A cart carries its roller deck on one central column, and the column needs a base that bolts to the chassis. One per cart, 200 a year. Positions are from the column's axis.

- Column: steel tube 89 x 3 with four 6 mm fins, on the x and y axes, out to 118 mm; all are fixed on top for good.
- Loads at the base: 221 N·m from a sideways knock, and about 1,200 N of weight.
- Chassis: flat steel bridge with eight M8 threads at x ±105, y ±42 and x ±74, y ±108.
- All the deck's leads pass down the middle, through a 62 mm opening with rubber edging.
- A round cover plate in two halves lies flat on the base, held by M4 screws at x ±45 and ±100, y ±100. It must clear screw heads that stand 5.5 mm above the bridge.
- A driver must reach two screws below, at x -40, y ±114.
- The body's lid leaves a round opening of radius 180.

The column is welded on and everything else is flat, so the foot is a plate of S235, laser-cut, then drilled, countersunk and tapped.

It is 250 mm square with 60 mm corner radii. That takes in the outer bolts and the fins, and its corners reach 152 mm, well inside the lid's opening.

At 12 mm thick it lifts the cover plate 6.5 mm clear of the screw heads below. The eight M8 screws are countersunk, because the cover plate lies directly on them. Their spread keeps them lightly loaded: tipping about one edge, 221 N·m pulls about 290 N on each of the two furthest screws.

Eight holes are tapped M4 for the cover plate, so its halves come off without touching the column's own bolts. Two 10 mm holes let a driver through to the screws underneath.

CAD program (CadQuery, mm):

```python
"""Column foot."""

import cadquery as cq

FOOT_W, FOOT_R, FOOT_T, CABLE_BORE, ACCESS_D = 250, 60, 12, 62, 10
FOOT_SCREWS = [(sx * x, sy * y) for x, y in ((105, 42), (74, 108)) for sx in (-1, 1) for sy in (-1, 1)]
PLATE_SCREWS = [(x, s * 100) for x in (45, 100) for s in (-1, 1)]
EAR_OUT = 7
UNIT = {"Servo drive": (100, 44, 100, (6, 1, 17))}
CLEAR = {3: 3.4, 4: 4.5, 5: 5.5, 6: 6.6, 8: 9}
SINK = 2.24  # head of an ISO 10642 screw, in diameters
SIDES = (-1, 1)

PLACES = {"Servo drive": [(-97, s * 114) for s in SIDES]}
ACCESS = [(x + UNIT["Servo drive"][0] / 2 + EAR_OUT, y) for x, y in PLACES["Servo drive"]]  # for a driver, over the screws under the column

foot = (
    cq.Workplane("XY")
    .rect(FOOT_W, FOOT_W)
    .extrude(-FOOT_T)
    .edges("|Z")
    .fillet(FOOT_R)
    .pushPoints([(0, 0)])
    .hole(CABLE_BORE)
    .pushPoints(FOOT_SCREWS)
    .cskHole(CLEAR[8], 2 * SINK * 4, 90)
    .pushPoints([(s * x, y) for x, y in PLATE_SCREWS for s in SIDES])
    .hole(4)
    .pushPoints(ACCESS)
    .hole(ACCESS_D)
)

result = foot
```
